Most of the electrics of a benchtop scanner, about 3.2 kg, are to be wired on the bench and then hung behind its bulkhead as one; 40 sets a year. Across from the centre line and up from the bench, M4 screws come through the bulkhead at ±147, heights 144, 211 and 640, and a cable grommet at 85, 464. The set holds a power supply at −108, 505 (M4, 50 x 150 apart), three drivers at 60, 110 and 160, height 560 (M4, 112 apart upright), a controller board at 90, 370 (M3, at 0 and ±75 across, ±45 up) and a 260 mm rail at height 265 (M4 at ±118). M6 heads at ±215, heights 250 and 436, must stay in reach, and the space runs from 120 to 675 high.

A flat sheet does this, with most of its fasteners pressed in, so that only the power supply is screwed from behind. I laser-cut it from 2 mm steel, 380 x 530 mm. At 190 mm each side of centre it leaves the M6 heads free.

Six 7.1 mm holes take pressed standoffs for the bulkhead's screws. They hold the plate off the bulkhead, which gives the heads of the power supply's screws room behind it. The supply has its own threads, so it gets plain 4.5 mm holes. Drivers and rail get 5.4 mm holes for self-clinching M4 nuts, and the controller 4.2 mm holes for small standoffs. A 40 mm hole clears the grommet and its leads. The finish is zinc, because paint would insulate the metal cases from the plate.

The part in OpenSCAD (millimetres):

```openscad
// Electronics plate.

$fn = 96;

CLEAR_4 = 4.5;
CLINCH_HOLE = 5.4;

function mirrored(points) = [for (p = points, way = [1, -1]) [way * p.x, p.y]];
function grid(xs, ys) = [for (x = xs, y = ys) [x, y]];
function pair(half, middle = 0) = [middle - half, middle + half];

WALL_T = 3;
PANEL_T = 2;
BULKHEAD_Y = 445;
BULKHEAD_BACK = BULKHEAD_Y + WALL_T;
STANDOFF_L = 10;

RACK_HALF = 190;
RACK_LOW = 125;
RACK_HIGH = 655;
RACK_BACK = BULKHEAD_BACK + STANDOFF_L;

// Positions on the plate are [x, z]
CHAIN_EXIT = [85, 464];
RACK_SCREWS = mirrored([for (z = [144, 211, 640]) [147, z]]);
SUPPLY = [-108, 505];
DRIVERS = [for (x = [60, 110, 160]) [x, 560]];
CONTROLLER = [90, 370];
RAIL = [0, 265];
SUPPLY_SCREWS = grid(pair(25, SUPPLY.x), pair(75, SUPPLY.y));
DRIVER_FIXINGS = 112;
DRIVER_SCREWS = [for (p = DRIVERS, dz = pair(DRIVER_FIXINGS / 2)) p + [0, dz]];
PCB_HOLES = grid([-75, 0, 75], pair(45));
PCB_SCREWS = [for (p = PCB_HOLES) CONTROLLER + p];
RAIL_SCREWS = mirrored([[118, RAIL.y]]);

// Round holes at the points
module holes(points, d) {
    for (p = points)
        translate(p)
            circle(d = d);
}

module plate() {
    translate([0, RACK_BACK, 0])
        rotate([90, 0, 0])
            linear_extrude(PANEL_T)
                difference() {
                    translate([0, (RACK_LOW + RACK_HIGH) / 2])
                        offset(r = 5)
                            offset(delta = -5)
                                square([2 * RACK_HALF, RACK_HIGH - RACK_LOW], center = true);
                    holes(RACK_SCREWS, 7.1);
                    holes([CHAIN_EXIT], 40);
                    holes(PCB_SCREWS, 4.2);
                    holes(SUPPLY_SCREWS, CLEAR_4);
                    holes(concat(DRIVER_SCREWS, RAIL_SCREWS), CLINCH_HOLE);
                }
}

plate();
```
